- The first and last gear of a three-gear train that drives a robot's tool flange.
- Datum: the outer face of the shaft's end bearing, z = 0.
- Shaft: seat 39.03 mm, z = 0 to 18, then 38 mm. A 5 x 5 x 16 key clocks the gear.
- Mating idler: 55 teeth, module 2, 20°, 12 mm wide, at z = 13 to 25, 102 mm away.
- The bearing housing surrounds the shaft up to z = 10. Just in front of the bearing a circlip's lugs leave a free circle of 50.4 mm.
- The gear goes on with the shaft already in place.
- Torque 15 N m in a stop, reversing, in oil. No creep allowed.
- Gear flanks can't be ground after hardening.
- Two in each wrist: 3,000 a year.

The centre distance asks for 102 teeth in all, so this gear has 47, with 98 mm over the tips. Its teeth must stand at z = 13, outside the bearing housing, but most of the shaft's seat lies inside. A hub 13 mm long bridges the two. It is 49 mm across, which passes the circlip's lugs with 0.7 mm to spare, and it butts on the bearing.

The teeth carry 15 / 0.047 = 319 N. Tempered 42CrMo4, finish-hobbed, takes that without hardening, so no flank grinding is needed.

The bore is ground to 39 mm. Warmed, the gear slides over the 38 mm tail and shrinks onto the 39.03 mm seat. That grip carries the reversing torque; the broached keyway, 2.3 mm deep, only sets the angle. The bore runs plain through all 25 mm, as the smaller tail leaves the outer end free.

The model, in CadQuery:

```python
"""Flange spur gear."""

import math
import cadquery as cq

EDGE = 0.5
KEY_B = 5
KEY_IN_HUB = 2.3

B6908_WIDTH = 12
MODULE, BACKLASH = 2, 0.08
SIDE_GEAR_Z = 47
END_BEARING = 96
HUB_NOSE_D = 49
SLEEVE_HUB_D = 39
GEAR_W = 12
TURN_GEAR_END = 133


def tip_d(teeth):
    return MODULE * (teeth + 2)


def flank(module, teeth, angle, backlash, heights=(-0.95, -0.5, 0, 0.55, 1.1)):
    """One side of a tooth gap as (radius, angle from the gap's middle), from the root's rounding out past the tip."""
    pitch_r, angle = module * teeth / 2, math.radians(angle)
    base_r = pitch_r * math.cos(angle)
    involute = lambda a: math.tan(a) - a
    half = lambda r: (math.pi * module / 2 + backlash) / (2 * pitch_r) - involute(angle) + involute(math.acos(min(1, base_r / r)))
    return [(r, half(r)) for r in (pitch_r + module * k for k in heights)]


def spur_gaps(teeth, z, width):
    side = flank(MODULE, teeth, 20, BACKLASH)
    root = MODULE * (teeth / 2 - 1.25)
    one = [(r * math.cos(a), r * math.sin(a)) for r, a in side]
    other = [(x, -y) for x, y in reversed(one)]
    gap = (
        cq.Workplane("XY", origin=(0, 0, z))
        .moveTo(*one[0])
        .spline(one[1:], includeCurrent=True)
        .lineTo(side[-1][0] * 1.05, 0)
        .lineTo(*other[0])
        .spline(other[1:], includeCurrent=True)
        .threePointArc((root, 0), one[0])
        .close()
        .extrude(width)
    )
    return cq.Workplane("XY").polarArray(0, 180 / teeth, 360, teeth).eachpoint(gap.val())


TURN_GEAR_X = END_BEARING + B6908_WIDTH
TURN_GEAR_L = TURN_GEAR_END - TURN_GEAR_X
teeth = SIDE_GEAR_Z
z = TURN_GEAR_L - GEAR_W
width = GEAR_W

bore_r = SLEEVE_HUB_D / 2
hub_r = HUB_NOSE_D / 2
tip_r = tip_d(teeth) / 2

# Half section with its square edges chamfered
blank = (
    cq.Workplane("XZ")
    .polyline([
        (bore_r + EDGE, 0),
        (hub_r - EDGE, 0),
        (hub_r, EDGE),
        (hub_r, z),
        (tip_r - EDGE, z),
        (tip_r, z + EDGE),
        (tip_r, TURN_GEAR_L - EDGE),
        (tip_r - EDGE, TURN_GEAR_L),
        (bore_r + EDGE, TURN_GEAR_L),
        (bore_r, TURN_GEAR_L - EDGE),
        (bore_r, EDGE),
    ])
    .close()
    .revolve(360, (0, 0, 0), (0, 1, 0))
)

keyway = cq.Workplane("XY").box(bore_r + KEY_IN_HUB, KEY_B, 200, centered=(False, True, True))

result = blank.cut(spur_gaps(teeth, z, width)).cut(keyway)
```
